This part, 3,000 a year, carries the drive of a scroll vacuum pump: it stands on the frame's rear face, holds the bellows' 121.9 mm rear ring in its recess there, and reaches forward into the bellows, whose 85 mm bore swings 2.5 mm off centre. Ahead of that face it holds a 40 mm main bearing from 49.5 to 67 mm, which pushes forward with 680 N and also carries a turning load, and three 15 mm bearings at 29.5 mm radius from 64.5 to 69.5 mm, into which the fitter leads idle cranks with rods from behind; a 70 mm stator lies from 3 mm ahead to 7 mm behind, and weights of 31.5 mm radius turn between stator and main bearing. A bell with the rear bearing is centred on its back, where four M4 screws also hold the drive housing with the pump's handle, and two more hold lead clips; the bellows' inside must stay at room pressure, the part may reach 70 °C, and the fitter shifts it sideways to centre the scrolls before fixing it.

A slim nose on a wide flange would waste most of a solid bar, so the hub is a gravity die casting in A356, with its seats and faces machined.

The nose is 77 mm in diameter. In the 85 mm bellows that leaves 4 mm, or 1.5 mm at full swing. Inside, a 68 mm bore clears the weights by 2.5 mm and leaves a 4.5 mm wall.

The main bearing is shrunk into a 39.97 mm seat. At 70 °C aluminium outgrows steel there by about 40 × 0.000011 × 50 = 0.022 mm, which takes most of the grip or all of it, so a plate clamps the ring as well. A 2.5 mm shoulder takes the thrust and the plate's clamping force. With the plate's three M4 screws at about 3 kN each, that is 9680 N at most, and 6 × 9680 × 1.5/(π × 40 × 2.5²) = 111 MPa, so the casting must be hardened to T6, in which A356 yields at 150 MPa or more.

Behind each small bearing a 7 mm hole passes the fitter's rod, and a 4 mm hole vents the bellows.

The 10 mm flange has 5.5 mm holes for M5 screws, so the hub can shift 0.25 mm each way before two 5 mm dowels fix it. The program shows the dowel holes finished, which would undo the shift: in hub and frame alike they must be drilled 4.5 mm at first, and reamed to size together once the hub is centred. A 74 mm bore centres the bell.

CAD program (build123d, mm):

```python
"""Hub."""

import math
from functools import cache
from build123d import *

CUT = Mode.SUBTRACT
DRAFT = 1
LEAD = 0.5


def corners(x, y):
    return [(x, y), (-x, y), (-x, -y), (x, -y)]


def circle_of(radius, count, start=0):
    return [(radius * math.cos(a), radius * math.sin(a)) for k in range(count) for a in [math.radians(start + 360 * k / count)]]


FACE_X = 83
BOLTS = corners(56, 34)
DOWELS = corners(49, 43.5)[::2]
B3203 = (17, 40, 17.5, 24)
B696 = (6, 15, 5, 8.9)
BIG_BORE = B3203[1] - 0.03
SYNC_BORE = B696[1] - 0.015
NIP = 0.2
SHOULDER_D = 34
SYNCS = circle_of(29.5, 3, 90)
SYNC_RELIEF = 12
FRAME_L = 102
LUG_W = 13
STOCK = 1
HUB_D, HUB_L, HUB_T, HUB_FLANGE_R, HUB_SHOULDER, HUB_ROOM, HUB_SINK = 77, 69.5, 10, 61, 2.5, 68, 5
HUB_VENT, HUB_VENT_D, SIGHT_D, HUB_CLIPS = (29, 0), 4, 7, corners(10.5, 53)[2:]
PLATE_SCREWS = circle_of(26, 3, 30)
PLATE_SINK = 3
STATOR_SCREW_Z = 4
STATOR_SCREW_SINK = 15
PILOT_D = 74
PILOT_H = 2
BELL_SCREWS, CASE_SCREWS = circle_of(43, 3, 90), corners(36, 38)
HUB_TAPS = [*BELL_SCREWS, *CASE_SCREWS, *HUB_CLIPS]
SPACER_T = 2
WEIGHT_T = 17.5
SLEEVE_STEP = 5.5
MOTOR_OD = 70
ROTOR_OVER = 2
STATOR_BORE = MOTOR_OD + 0.03
HUB_X = FACE_X + FRAME_L
NOSE_X = HUB_X - HUB_L
MAIN_X = NOSE_X + HUB_SHOULDER
PLATE_X = MAIN_X + B3203[2]
WEIGHT_X = PLATE_X + 2 * SPACER_T
SLEEVE_X = WEIGHT_X + 2 * WEIGHT_T
STATOR_X = SLEEVE_X + SLEEVE_STEP + ROTOR_OVER


def turned(profile):
    """A solid of revolution about z, from (diameter, z) points."""
    with BuildPart() as solid:
        with BuildSketch(Plane.XZ):
            Polygon(*[(d / 2, z) for d, z in profile], align=None)
        revolve(axis=Axis.Z)
    return solid.part


def drafted(section, amount, angle):
    """A sketch extruded with draft; a positive angle narrows it as it goes."""
    prisms = []
    for face in section.faces():
        plane = Plane(face)
        prism = Solid.extrude(face, plane.z_dir * amount)
        sides = prism.faces().filter_by(lambda f: abs(f.normal_at().dot(plane.z_dir)) < 0.5)
        prisms.append(prism.draft(sides, plane, angle if amount > 0 else -angle))
    return prisms


def facing(origin, normal):
    return Location(Plane(origin=origin, z_dir=normal))


def at_z(points, z, down=False):
    return [Pos(x, y, z) * Rot(180 * down, 0, 0) for x, y in points]


def mouth(d, z=0):
    """Profile of a seat's lead-in, down from z."""
    return [(d + 2 * LEAD, z), (d, z - LEAD)]


def sync_seat():
    d, depth = SYNC_BORE, B696[2]
    return turned([(0, 0), *mouth(d), (d, -depth), (SYNC_RELIEF, -depth), (SYNC_RELIEF, -depth - 1), (0, -depth - 1)])


def lugs(width):
    with BuildSketch() as four:
        for bolt, dowel in zip(BOLTS, corners(*DOWELS[0])):
            SlotCenterPoint(((bolt[0] + dowel[0]) / 2, (bolt[1] + dowel[1]) / 2), bolt, width)
    return four.sketch


def inside_corners(section):
    return [v for v in section.vertices() if sum(section.face().is_inside(Vector(v) + Vector(*p)) for p in circle_of(0.5, 24, 4)) > 13]


HUB_FLOOR = PLATE_X - NIP - HUB_X


def hub_core():
    floor = HUB_FLOOR + STOCK
    core = turned([(0, HUB_T + STOCK), (HUB_ROOM - 2, HUB_T + STOCK), (HUB_ROOM - 4.5, floor), (SHOULDER_D - 2, floor), (SHOULDER_D - 3, -HUB_L - STOCK), (0, -HUB_L - STOCK)])
    return core.fillet(2, core.edges().filter_by_position(Axis.Z, floor - 0.1, floor + 0.1))


@cache
def hub_casting():
    with BuildSketch(Plane.XY.offset(HUB_T + STOCK)) as section:
        Circle(HUB_FLANGE_R)
        add(lugs(LUG_W - 1))
        fillet(inside_corners(section), 3)
    with BuildPart() as casting:
        add(drafted(section.sketch, -HUB_T - 2 * STOCK, 2 * DRAFT))
        add(turned([(0, -STOCK), (HUB_D + 5.2, -STOCK), (HUB_D + 2.2, -HUB_L - STOCK), (0, -HUB_L - STOCK)]))
        fillet([e for e in casting.edges().filter_by(GeomType.CIRCLE) if abs(e.radius - HUB_D / 2 - 2.6) < 0.01], 2)
        add(hub_core(), mode=CUT)
    return casting.part


STATOR_SEAT = [*mouth(PILOT_D, HUB_T), (PILOT_D, HUB_T - PILOT_H - 0.5), *mouth(STATOR_BORE, HUB_T - PILOT_H - 0.5), (STATOR_BORE, STATOR_X - HUB_X), (HUB_ROOM, STATOR_X - HUB_X)]
MAIN_SEAT = [(HUB_ROOM, HUB_FLOOR), *mouth(BIG_BORE, HUB_FLOOR), (BIG_BORE, MAIN_X - HUB_X)]

with BuildPart() as hub:
    add(hub_casting())
    add(turned([(HUB_D, -HUB_L), (HUB_D, 0), (200, 0), (200, HUB_T), *STATOR_SEAT, *MAIN_SEAT, (SHOULDER_D, MAIN_X - HUB_X), (SHOULDER_D, -HUB_L)]), mode=Mode.INTERSECT)
    with Locations(*at_z(SYNCS, -HUB_L, down=True)):
        add(sync_seat(), mode=CUT)
        Hole(SIGHT_D / 2, PLATE_X - NOSE_X)  # a rod through here stands in the sync crank's pilot hole and leads it in
    with Locations(*at_z(PLATE_SCREWS, -HUB_L, down=True)):
        CounterBoreHole(4.5 / 2, 8 / 2, PLATE_SINK, PLATE_X - NOSE_X)
    with Locations(*at_z(BOLTS, HUB_T)):
        CounterBoreHole(5.5 / 2, 5, HUB_SINK, HUB_T)
    with Locations(*at_z(DOWELS, HUB_T)):
        Hole(5 / 2, HUB_T)  # drilled 4.5 at first; reamed together with the frame once the hub is centred
    with Locations(*at_z(HUB_TAPS, HUB_T)):
        Hole(4 / 2, HUB_T)  # tapped M4
    with Locations(*at_z([HUB_VENT], -HUB_L, down=True)):
        Hole(HUB_VENT_D / 2, PLATE_X - NOSE_X)  # keeps the inside of the bellows at room pressure
    with Locations(facing((HUB_FLANGE_R, 0, STATOR_SCREW_Z), (1, 0, 0))):
        CounterBoreHole(4 / 2, 4.5 / 2, STATOR_SCREW_SINK, HUB_FLANGE_R - HUB_ROOM / 2)  # tapped M4, for the screw that holds the stator

result = hub.part
```
